The depth wheel's leg slides in a square steel socket with a 4 mm wall, and both the leg and its screw need grease. A standard nipple, DIN 71412 A with an M8 thread 8 mm long, has to be held on the socket's outside over a 6 mm hole in the wall. The flat of that wall is 44 mm wide. Design what holds the nipple. It must seal to the wall against the pressure of a hand grease gun and survive knocks from clods. Nothing may stand into the socket, since the leg slides there. We need eight a year.

A 4 mm wall gives an M8 thread little more than three turns, and the nipple's thread is 8 long. So the thread goes into a separate boss, welded round its foot, which also makes the seal.

It is turned from S355 bar, which welds to the socket without precautions. At 25 in diameter it leaves 9.5 mm of flat on each side for the fillet, and 8.5 mm of metal round the thread, so welding heat does little harm to it. It is 14 long: the nipple takes 8, and the rest keeps its tip off the wall. The M8 thread runs right through and meets the 6 mm hole, so it can be tapped in one pass and cleaned from outside. The boss ends on the wall's surface, so the leg's path stays free.

The part in build123d (millimetres):

```python
"""Grease boss."""

import math
from collections import namedtuple
from build123d import *

Turned = namedtuple("Turned", "start outside inside", defaults=[()])  # steps of (diameter, z where it ends[, chamfer])
GREASE_BOSS = Turned(0, [(25, 14)], [(8, 14, 0.2)])


def contour(start, steps, inside=False):
    """The (r, z) points of a turned surface, with its outer corners chamfered."""
    out, sign = [], -1 if inside else 1
    radii = [[d / 2 for d in (s[0] if isinstance(s[0], tuple) else (s[0], s[0]))] for s in steps]
    for k, ((r0, r1), (_, end, *edge)) in enumerate(zip(radii, steps)):
        edge = edge[0] if edge else 0.5
        before = min(edge, sign * (r0 - radii[k - 1][1]) if k else edge) * (r0 == r1)
        after = min(edge, sign * (r1 - radii[k + 1][0]) if k + 1 < len(steps) else edge) * (r0 == r1)
        out += [(r0 - sign * before, start), (r0, start + before)] if before > 0 else [(r0, start)]
        out += [(r1, end - after), (r1 - sign * after, end)] if after > 0 else [(r1, end)]
        start = end
    return [p for k, p in enumerate(out) if not k or math.dist(p, out[k - 1]) > 1e-6]


def half_section(sizes):
    outside = contour(sizes.start, sizes.outside)
    inside = contour(sizes.start, sizes.inside, True) if sizes.inside else [(0, sizes.start), (0, outside[-1][1])]
    return Plane.XZ * Face(Wire.make_polygon(outside + inside[::-1]))


sizes = GREASE_BOSS

with BuildPart() as piece:
    revolve(half_section(sizes), Axis.Z)

result = piece.part
```
